Needed: 400 a year of the lower end piece for an upright film roller. It is welded into a steel tube of 76 mm outside and 72 mm inside diameter, and holds the outer ring of a 6202 ball bearing (35 mm outside, 11 mm wide). The bearing's inner ring sits on a fixed 15 mm stub. With the tube's lower end as zero, the bearing lies between −2 and +9 mm, and the carriage floor is at −7 mm. The bearing carries about 80 N sideways from the film, and the roller's weight of some 50 N, which must press down on the outer ring.

Tube fit and bearing seat must share one axis, or the roller wobbles, so both are turned on one piece of S355, which also welds well.

A spigot of 71.8 mm enters the tube by 15 mm and keeps it square. A 3 mm flange as wide as the tube closes the end and gives the weld its seam, about 20 mm from the bearing seat. The seat is bored to 34.98 mm for a press fit and ends in a shoulder 9 mm up, which rests on the outer ring and passes the roller's weight to it. Above the shoulder the bore narrows to 25 mm, clear of the inner ring. The flange's underside is at −3 mm: the bearing lies 1 mm inside it, and 4 mm remain to the floor.

CAD program (build123d, mm):

```python
"""Drum foot. The tube's lower end, from which the brief counts heights, lies at z = 690 here."""

import math
from build123d import *

DRUM_D = 76
DRUM_T = 2
DRUM_Z = (690, 1202)


def outline(corners):
    """A face from its corners (u, v), or (u, v, radius) where one is rounded."""
    spots, ends, edges = [Vector(*c[:2]) for c in corners], [], []
    for k, (corner, p) in enumerate(zip(corners, spots)):
        back, on = (spots[k - 1] - p).normalized(), (spots[(k + 1) % len(spots)] - p).normalized()
        radius, half = corner[2] if len(corner) > 2 else 0, math.radians(back.get_angle(on)) / 2
        ends.append((p + back * radius / math.tan(half), p + on * radius / math.tan(half)))
        if radius:
            edges.append(Edge.make_three_point_arc(ends[-1][0], p + (back + on).normalized() * radius * (1 / math.sin(half) - 1), ends[-1][1]))
    edges += [Edge.make_line(a[1], b[0]) for a, b in zip(ends, ends[1:] + ends[:1]) if (a[1] - b[0]).length > 1e-6]
    return Face(Wire.combine(edges)[0])


def turned(profile, mode=Mode.ADD):
    """Revolves corners (radius, z) about Z."""
    revolve(outline(profile).moved(Plane.XZ.location), Axis.Z, mode=mode)


z, r = DRUM_Z[0], DRUM_D / 2 - DRUM_T - 0.1
with BuildPart() as foot:  # N7 seat for a 6202
    turned([(18, z - 3), (DRUM_D / 2, z - 3), (DRUM_D / 2, z), (r, z), (r, z + 14), (r - 1, z + 15), (12.5, z + 15), (12.5, z + 9), (17.49, z + 9), (17.49, z - 2.5)])

result = foot.part
```
